- Closes the front of a robot body and carries its bumper.
- Datum: the point where the side plates' top edge starts to slope, at mid-width; x forward, y left, z up, in mm.
- Side plates: y ±115 to ±118. Their edge runs level to (0, 0), then to (51, -42.8), (51, -108) and (30, -129), with corners rounded to 3. The cover lies on this edge.
- The deck ends at x -26; the floor ends at x 29.5.
- M4 nuts behind the edge at y ±108: 13 behind the datum on the level part, then 33 down the slope, 35.5 down the upright and 14 along the lowest part.
- Two bumper posts, 10 across, stand at y ±76.5, z -71, each held by an M4 screw from inside.
- Each post pushes in with 250 N in a collision. In a lift it pulls up with 125 N, 24 out from the cover.
- Visible, outdoors. 500 a year.

One strip can follow the whole edge, so the cover is a laser-cut blank of 5052 with three bends, powder coated.

The posts set the thickness. In a collision the cover spans between the side plates, with each post 38.5 mm inside one of them. The upright face alone, less a screw hole, then sees 250 x 38.5 / 63 mm³, about 150 MPa, in 2.5 mm sheet. In 2 mm it would be near 240 MPa, past the alloy's yield of about 190 MPa. The folded slope and chin help further. How much the cover gives round a post in a lift should be tested.

The inside bend radius is 2.5 mm, so the sheet clears the plates' rounded corners and lies on their straight edges. The width is 234 mm, 1 mm short of each plate's outer face. The top edge stops 0.5 mm from the deck. Ten 4.5 mm holes take the eight cover screws and the two post screws.

The part in CadQuery (millimetres):

```python
"""Front cover. The origin is on the ground under the robot's middle; the brief's datum lies at (145, 0, 182)."""

import math
import cadquery as cq

M4_CLEAR = 4.5
BOTTOM_Z, TOP_Z = 53, 182
SHOULDER_X, NOSE_X = 145, 196
SLOPE = 40
CHIN = 21
BROW_Z = TOP_Z - (NOSE_X - SHOULDER_X) * math.tan(math.radians(SLOPE))
SCREW_Y = 108
DECK_L = 238
COVER_W, SEAM = 234, 0.5
COVER_T, COVER_R = 2.5, 2.5  # thick enough to carry the bumper posts
COVER_START_X = DECK_L / 2 + SEAM
FACETS = {"top": ((COVER_START_X, TOP_Z), 0, 12.5), "slope": ((SHOULDER_X, TOP_Z), SLOPE, 33),
          "upright": ((NOSE_X, BROW_Z), 90, 35.5), "chin": ((NOSE_X, BOTTOM_Z + CHIN), 135, 14)}
END_OUTLINE = [corner for corner, _, _ in FACETS.values()] + [(NOSE_X - CHIN, BOTTOM_Z)]
BAR_Z = 111
POST_PITCH = 153


def polar(radius, angle):
    return radius * math.cos(math.radians(angle)), radius * math.sin(math.radians(angle))


def on_facet(name, along=None, out=0.0):
    """A point of the side plate's front edge, by default at that facet's screw; out lifts it off the edge."""
    (x, z), turned, screw_at = FACETS[name]
    dx, dz = polar(screw_at if along is None else along, -turned)
    nx, nz = polar(out, 90 - turned)
    return x + dx + nx, z + dz + nz


def facet_plane(name, y, along=None):
    """A place on the outside of the front cover, by default at that facet's screw; its Z points out of the body."""
    x, z = on_facet(name, along, COVER_T)
    nx, nz = polar(1, 90 - FACETS[name][1])
    return cq.Plane(origin=(x, y, z), xDir=(0, 1, 0), normal=(nx, 0, nz))


def outer_corner(before, name):
    """Where the outsides of two neighbouring facets meet."""
    bend = FACETS[name][1] - FACETS[before][1]
    return on_facet(name, -COVER_T * math.tan(math.radians(bend / 2)), COVER_T)


names = list(FACETS)
inner_corners = END_OUTLINE[1:-1]
outer_corners = [outer_corner(before, name) for before, name in zip(names, names[1:])]
outer_outline = [on_facet("top", 0, COVER_T), *outer_corners, on_facet("chin", CHIN * math.sqrt(2), COVER_T)]

cover = (
    cq.Workplane("XZ")
    .polyline(END_OUTLINE + outer_outline[::-1])
    .close()
    .extrude(COVER_W / 2, both=True)
)

# the bends keep the wall's thickness
for corners, radius in ((inner_corners, COVER_R), (outer_corners, COVER_R + COVER_T)):
    cover = (
        cover.edges("|Y")
        .filter(lambda e: any(math.dist((e.Center().x, e.Center().z), c) < 0.01 for c in corners))
        .fillet(radius)
    )

hole_planes = [facet_plane(name, y) for name in FACETS for y in (SCREW_Y, -SCREW_Y)]
hole_planes += [facet_plane("upright", y, BROW_Z - BAR_Z) for y in (POST_PITCH / 2, -POST_PITCH / 2)]
for plane in hole_planes:
    cover = cover.cut(cq.Workplane(plane).circle(M4_CLEAR / 2).extrude(-2 * COVER_T))

result = cover
```
